This part is the pressure tube of a small pneumatic stopper cylinder. Datum: its rear end face and its axis.

- Piston: runs in a 20 H9 bore. Its seal is 20.4 mm across when free, and the seal's centre travels from z = 7.95 to 22.95.
- Between the caps' spigots the piston needs 22.8 mm.
- Spigots, one at each end: 20.94 mm across, 2.6 mm long, each with an O-ring that stands out to 21.4 mm.
- Cap screws: four at each end, M8 x 1, on a 22 mm square, reaching 9 mm in. An M4 bolt may pass along the same axes from end to end.
- Switches on three sides: slot mouth 5.5 mm, 6.5 mm wide inside. They sense a 17 mm magnet on the piston.
- Fourth side: flush with the caps' port faces, 11 mm wide and 19.5 mm from the axis.
- Loads: 10 bar, 280 N sideways from the piston, 3,100 N clamp per screw.
- Room: 42 x 42 mm.
- 4,000 a year.

The outline is constant along the length and carries three switch slots, so I extrude it in 6063-T6, saw it, bore it and anodise it. The length is 22.8 + 2 × 2.6 = 28 mm.

The section is 36 mm square with 7 mm corner radii centred on the screws. The slot floors are dished toward the magnet, which leaves about 2.1 mm to the bore. At 10 bar the hoop stress there is 1 × 10 / 2.1, about 5 MPa.

Each end opens in steps. A 21.8 mm mouth squeezes the O-ring in gradually, a 21 mm counterbore locates the spigot, and a 1.5 mm cone leads the piston seal into the 20 mm bore.

The four corner channels are 7 mm, the core size for M8 x 1, and run right through for the M4 bolts. They are tapped 11 mm deep from both ends, 2 mm beyond the screws. The price is a thin spot of 0.46 mm at the end faces, between the mouth and the thread's countersink.

The model, in build123d:

```python
"""Barrel."""

from build123d import *

BORE = 20  # H9
BARREL_W = 36
BARREL_L = 28
PITCH = 22  # square of the four corner channels, which take the cap screws
SLOT_MOUTH = 5.5
SLOT_W = 6.5
SLOT_LIP = 16.4  # axis to the underside of the lips
SLOT_FLOOR = 12.7  # axis to the floor
SLOT_R = 0.4
DISH = 0.7  # the barrel's slots are dished toward the magnet
DISH_R = 5
RIB_W, RIB_H, RIB_R = 11, 1.5, 1  # the barrel's raised port face; those of the caps are flush with it
CLEAR_D = 8.4  # countersink at the mouth of each M8 x 1 thread
SCREW_D = 8
SCREW_PITCH = 1
CHANNEL_D = SCREW_D - SCREW_PITCH  # the tap's core size
CHANNEL_THREAD = 11
COUNTER_D, COUNTER_L, CONE_L = 21, 2.5, 1.5
MOUTH_D, MOUTH_L = 21.8, 0.7  # lead-in of the O-ring
POCKET_AT = [(x * PITCH / 2, y * PITCH / 2) for x, y in ((1, 1), (-1, 1), (-1, -1), (1, -1))]
PORT_FACE = BARREL_W / 2 + RIB_H


def half_section(*corners):
    """A sketch to revolve about Z, through corners (diameter, z)."""
    with BuildSketch(Plane.XZ) as sketch:
        with BuildLine():
            Polyline([(d / 2, z) for d, z in corners], close=True)
        make_face()
    return sketch.sketch


def symmetric(*corners):
    """An outline that is symmetric about X, from its corners (x, y, radius) at +Y, the outermost first."""
    corners = [*corners, *[(x, -y, r) for x, y, r in reversed(corners) if y]]
    with BuildSketch() as sketch:
        Polygon(*[(x, y) for x, y, _ in corners], align=None)
        for x, y, r in corners:
            if r:
                fillet(sketch.vertices().sort_by_distance((x, y, 0))[0], r)
    return sketch.sketch


def profile(width, dish=0):
    """The outline of the barrel's or the caps' extrusion."""
    face = width / 2
    rib = symmetric((PORT_FACE, RIB_W / 2, RIB_R), (face, RIB_W / 2 + PORT_FACE - face, RIB_R), (face, RIB_W, 0), (face - RIB_H, RIB_W, 0))
    slot = symmetric((face + RIB_H, SLOT_W, 0), (face, SLOT_W, 0), (face, SLOT_MOUTH / 2, SLOT_R), (SLOT_LIP, SLOT_MOUTH / 2, SLOT_R),
                     (SLOT_LIP, SLOT_W / 2, 0), (SLOT_FLOOR, SLOT_W / 2, SLOT_R), (SLOT_FLOOR - dish, 0, DISH_R if dish else 0))
    with BuildSketch() as outline:
        RectangleRounded(width, width, face - PITCH / 2)
        add(rib, rotation=90)
        with PolarLocations(0, 3, start_angle=180, angular_range=270):
            add(slot, mode=Mode.SUBTRACT)
    return outline.sketch


def bore_steps(steps):
    """The section that a stepped bore takes away, through corners (diameter, z) from one end to the other."""
    return half_section((0, steps[0][1]), *steps, (0, steps[-1][1]))


def mouth_steps():
    """A mouth of the barrel, as (diameter, depth)."""
    return [(MOUTH_D, 0), (COUNTER_D, MOUTH_L), (COUNTER_D, COUNTER_L), (BORE, COUNTER_L + CONE_L)]


with BuildPart() as barrel:
    extrude(profile(BARREL_W, DISH), BARREL_L)
    Hole(BORE / 2)
    revolve(bore_steps(mouth_steps()), Axis.Z, mode=Mode.SUBTRACT)
    revolve(bore_steps([(d, BARREL_L - depth) for d, depth in mouth_steps()]), Axis.Z, mode=Mode.SUBTRACT)
    # Corner channels, tapped M8 x 1 from both ends
    with Locations(Plane.XY.offset(BARREL_L), Plane.XY.rotated((180, 0, 0))):
        with Locations(*POCKET_AT):
            Hole(CHANNEL_D / 2)
            CounterSinkHole(SCREW_D / 2, CLEAR_D / 2, CHANNEL_THREAD, 90)

result = barrel.part
```
